Four electronic units in a sealed housing need a mount that also takes their heat, 38 W together, up into the aluminium lid. Keep the mount's own temperature drop under 15 K.

From the lid's underside, on its axis: three M4 threads, 8 mm of engagement, at -44, 0 and 44 mm along one line. The lid's 18 threaded ports, for cables and a vacuum test, leave free a strip 116 mm long and 18 mm wide, centred on the axis along that line. A skirt of 164 mm bore hangs 24 mm down. Four spacers stand 74 mm from the axis, at 45 degrees to that line, and a circuit board lies 160 mm down; leave a hand's room above it.

Two units are 40 mm wide, 52 long and 30 high; two are 54 x 54 x 22. Each stands on a foot 70 mm long, with M3 screws 62 mm apart that engage 5 mm. They weigh 0.4 kg in all. One set a year.

Heat decides this one. I stand a thick aluminium plate on edge under the lid and put two units on each face. It is a piece of 100 x 15 mm flat bar in 6061-T6, sawn 110 mm long. Standing 100 mm high, it leaves 60 mm above the board.

From the units' middle, 62 mm down, 38 W flow through about 1,500 mm²: 38 x 0.062 / (167 x 0.0015) = 9 K. A 5 mm plate would have three times that, and no room for screws through its edge.

Those three screws come up from below. Each has an 8 mm well, 78 mm deep, so that a 30 mm screw clamps the last 22 mm and reaches 8 mm into the lid. The wells leave 3.5 mm of wall on either side.

The units on both faces sit back to back, so four M3 threads tapped right through serve all eight screws. Heat paste goes under every joint.

The part in FreeCAD (millimetres):

```python
"""Rack plate."""

import FreeCAD as App
import Part
from FreeCAD import Vector

UNIT_SCREW_Y = 31
RACK_W, RACK_T, RACK_L, RACK_FOOT, RACK_SCREW_X = 110, 15, 100, 22, (-44, 0, 44)
UNIT_X, UNIT_Z = (32, -26), -62
CLEARANCE = {3: 3.4, 4: 4.5, 5: 5.5, 6: 6.6, 8: 9, 10: 11}
Y, Z = Vector(0, 1, 0), Vector(0, 0, 1)
SIDES = (-1, 1)                                        # below and above a unit's middle


def hole(at, along, d, depth):
    return Part.makeCylinder(d / 2, depth + 1, Vector(*at) - along, along)


def clear(at, along, m, wall):
    return hole(at, along, CLEARANCE[m], wall + 1)


def tapped_through(at, along, m, wall):
    """Threads are drawn at their major diameter."""
    return hole(at, along, m, wall + 1)


def spot_face(at, along, d, depth):
    return hole(at, along, d, depth)


RACK_HOLES = ([h for x in RACK_SCREW_X for h in (spot_face((x, 0, -RACK_L), Z, 8, RACK_L - RACK_FOOT), clear((x, 0, 0), -Z, 4, RACK_FOOT))]
              + [tapped_through((x, RACK_T / 2, UNIT_Z + end * UNIT_SCREW_Y), -Y, 3, RACK_T) for x in UNIT_X for end in SIDES])

part = Part.makeBox(RACK_W, RACK_T, RACK_L, Vector(-RACK_W / 2, -RACK_T / 2, -RACK_L))
part = part.cut(RACK_HOLES[0].multiFuse(RACK_HOLES[1:])).removeSplitter()

result = part
Part.show(result)
```
